The underside of a child's wrist remote: it carries the electronics and the strap. Origin at the centre of the case on its seam; z up, y along the strap, millimetres.

The upper half has a rounded outline, about 54 wide and y -30.5 to 28.5. The circuit board's underside lies at z 2. It is clamped by four 1.7 x 6 screws driven from below at (±16.5, 13.5) and (±18.5, -5), whose heads seat at z 0.8. A lithium pouch cell, 26.5 x 15 x 3 with its long side along x, lies centred at x -1 and is taped down; nothing may press on it from outside. The charging socket's nose, 3.9 across, sits on the seam at y -30.

The strap is 20 wide and 1.5 thick, and can be tugged with 50 N. The whole remote may reach down to z -14. It is worn on skin, indoors. Volume: 100,000 yearly.

The strap must hold hard without touching the cell. So the floor is closed, 1.6 mm thick and 1.1 to 1.4 mm under the strap, which runs outside it through a keeper 24 mm long. The half is injection moulded in ABS; two slides meet in the middle of the keeper's tunnel, which widens outward from there.

The tunnel is 21 mm wide and 1.9 mm high at its narrowest, enough for the strap to be threaded. Its roof is 1.7 mm thick in the middle and 1.6 at the ends. As a beam over 21 mm it sees (50 x 21 / 8) / (24 x 1.6² / 6) = 13 MPa at 50 N. The lowest point is at z -8.9, and its edges are rounded for the skin.

Two ribs, 2 mm high and 16 mm apart, keep the cell from sliding along the strap. Four 5.8 mm posts carry the board at z 2. Wells from below leave 1.2 mm under each screw head, with 1.9 mm clearance holes.

CAD program (FreeCAD, mm):

```python
"""Remote bottom. Its underside faces -z and carries the strap's keeper."""

import math
import FreeCAD as App
import Part
from FreeCAD import Vector

CASE_WALL = 1.6
DRAFT = 0.6
CASE_HALF = [(10, 27), (19, 22.5), (25, 14), (26.8, 4), (24.6, -7.5), (19, -18.5), (10.5, -27.3)]
CASE = [(0, -30.5), *CASE_HALF[::-1], (0, 28.5), *((-x, y) for x, y in CASE_HALF)]
CASE_BOTTOM = [(0, 0), (-2.5, 0.3), (-4.4, 1.4), (-5.5, 3.5)]
CASE_BOTTOM_ROOM = [(0.6, 1.55), (-2.2, 1.85), (-3.3, 2.6), (-3.9, 3.8)]
REMOTE_BOARD_Z = 2
CASE_SCREWS = [(side * x, y) for x, y in ((16.5, 13.5), (18.5, -5)) for side in (-1, 1)]
CASE_CLEAR = 1.9
CASE_WELL_Z = REMOTE_BOARD_Z - 1.2
JACK_Y = -27.7
JACK_NOSE_D = 3.9
POUCH, POUCH_X, POUCH_RIB_T, POUCH_RIB_H = (26.5, 15, 3), -1, 1.2, 2  # with its protection board; it lies between two ribs
STRAP_W = 20
STRAP_T = 1.5
STRAP_PLAY, STRAP_SLOT, STRAP_SUNK, KEEPER_L, KEEPER_SIDE = 0.04, STRAP_T + 0.4, 0.2, 24, 2  # the strap runs through a keeper outside the closed floor
STRAP_Z = CASE_BOTTOM[-1][0] + STRAP_SUNK - STRAP_PLAY


def slope(degrees):
    return math.tan(math.radians(degrees))


def even(rows, count):
    """Rows at even steps, on curves through the given ones that never overshoot them."""
    steps = [math.dist(a, b) for a, b in zip(rows, rows[1:])]
    rates = [[(v - u) / h for u, v in zip(a, b)] for a, b, h in zip(rows, rows[1:], steps)]
    slopes = [rates[0], *([2 * p * q / (p + q) if p * q > 0 else 0 for p, q in zip(a, b)] for a, b in zip(rates, rates[1:])), rates[-1]]
    out = []
    for i in range(count):
        s, k = i * sum(steps) / (count - 1), 0
        while k < len(steps) - 1 and s > steps[k]:
            s, k = s - steps[k], k + 1
        t, h = s / steps[k], steps[k]
        out.append([(1 + 2 * t) * (1 - t) ** 2 * a + t * (1 - t) ** 2 * h * p + t * t * (3 - 2 * t) * b + t * t * (t - 1) * h * q for a, b, p, q in zip(rows[k], rows[k + 1], slopes[k], slopes[k + 1])])
    return out


def rounded_rect(x, y, z, radius):
    """A rectangle at height z, its corners rounded about (+-x, +-y)."""
    up, r = Vector(0, 0, 1), radius
    return Part.Wire([
        Part.makeLine(Vector(-x, -y - r, z), Vector(x, -y - r, z)),
        Part.makeCircle(r, Vector(x, -y, z), up, 270, 360),
        Part.makeLine(Vector(x + r, -y, z), Vector(x + r, y, z)),
        Part.makeCircle(r, Vector(x, y, z), up, 0, 90),
        Part.makeLine(Vector(x, y + r, z), Vector(-x, y + r, z)),
        Part.makeCircle(r, Vector(-x, y, z), up, 90, 180),
        Part.makeLine(Vector(-x - r, y, z), Vector(-x - r, -y, z)),
        Part.makeCircle(r, Vector(-x, -y, z), up, 180, 270),
    ])


def pin(start, end, d, draft=DRAFT):
    """A boss or a cored hole: d across at start, widening by the draft toward end (narrowing, if the draft is negative)."""
    start = Vector(*start)
    way = Vector(*end) - start
    if draft:
        return Part.makeCone(d / 2, d / 2 + way.Length * slope(draft), way.Length, start, way)
    return Part.makeCylinder(d / 2, way.Length, start, way)


def case_outline(step):
    """Points round the remote, a step in from its widest outline."""
    curve = Part.BSplineCurve()
    curve.interpolate(Points=[Vector(x, y, 0) for x, y in CASE], PeriodicFlag=True)
    edge = curve.toShape()
    places = [edge.getParameterByLength(edge.Length * k / 32) for k in range(32)]
    return [edge.valueAt(u) - edge.tangentAt(u).cross(Vector(0, 0, 1)) * step for u in places]


def case_body(rows):
    wires = []
    for z, step in even(rows, 16):
        curve = Part.BSplineCurve()
        curve.interpolate(Points=[p + Vector(0, 0, z) for p in case_outline(step)], PeriodicFlag=True, Parameters=[float(k) for k in range(33)])
        wires.append(Part.Wire([curve.toShape()]))
    return Part.makeLoft(wires, True, False, False, 8)


def jack_hole():
    return pin((0, JACK_Y - 5, 0), (0, JACK_Y + 1, 0), JACK_NOSE_D + 0.4, 0)


def strap_tunnel(way):
    """The strap's way through the keeper, from the middle toward -y or +y."""
    wires = []
    for y in (0, 50):
        x, grow = STRAP_W / 2 + 0.5 + y * slope(DRAFT), y * slope(DRAFT)
        z0, z1 = STRAP_Z - STRAP_SLOT - grow, STRAP_Z + STRAP_PLAY + grow
        corners = [(-x, z0), (x, z0), (x, z1), (-x, z1), (-x, z0)]
        wires.append(Part.makePolygon([Vector(u, way * y, v) for u, v in corners]))
    return Part.makeLoft(wires, True, True)


def case_wells():
    return [pin((x, y, CASE_WELL_Z), (x, y, -7), 3.6) for x, y in CASE_SCREWS]


def pouch_rib(y):
    length, height = POUCH[0] - 4, POUCH_RIB_H + 0.2
    u, v, d = length / 2, POUCH_RIB_T / 2, height * slope(DRAFT)
    rib = Part.makeWedge(-u, 0, -v, -v + d, -u + d, u, height, v, v - d, u - d)
    rib.rotate(Vector(0, 0, 0), Vector(1, 0, 0), 90)  # a wedge narrows along y
    rib.translate(Vector(POUCH_X, y, inside - 0.2))
    return rib


floor, inside, half = CASE_BOTTOM[-1][0], CASE_BOTTOM_ROOM[-1][0], STRAP_W / 2 + 0.5 + KEEPER_SIDE

keeper_top, keeper_bottom = floor + 0.5, STRAP_Z - STRAP_SLOT - CASE_WALL - 0.1
keeper = Part.makeLoft([
    rounded_rect(half - 1.5, KEEPER_L / 2 - 1.5, keeper_top, 1.5),
    rounded_rect(half - 1.5, KEEPER_L / 2 - 1.5, keeper_bottom, 1.5 - (keeper_top - keeper_bottom) * slope(1)),
], True, True)
keeper = keeper.makeFillet(1, [e for e in keeper.Edges if e.CenterOfMass.z < keeper_bottom + 0.01])

case = case_body(CASE_BOTTOM).cut(case_body(CASE_BOTTOM_ROOM))
bosses = [pin((x, y, REMOTE_BOARD_Z), (x, y, floor + 0.8), 5.8) for x, y in CASE_SCREWS]
ribs = [pouch_rib(side * (POUCH[1] + 1 + POUCH_RIB_T) / 2) for side in (-1, 1)]
case = case.fuse([keeper, *bosses, *ribs])
case = case.cut([strap_tunnel(-1), strap_tunnel(1), *case_wells(), jack_hole(), *(pin((x, y, -1), (x, y, 3), CASE_CLEAR, 0) for x, y in CASE_SCREWS)])

result = case.removeSplitter()
Part.show(result)
```
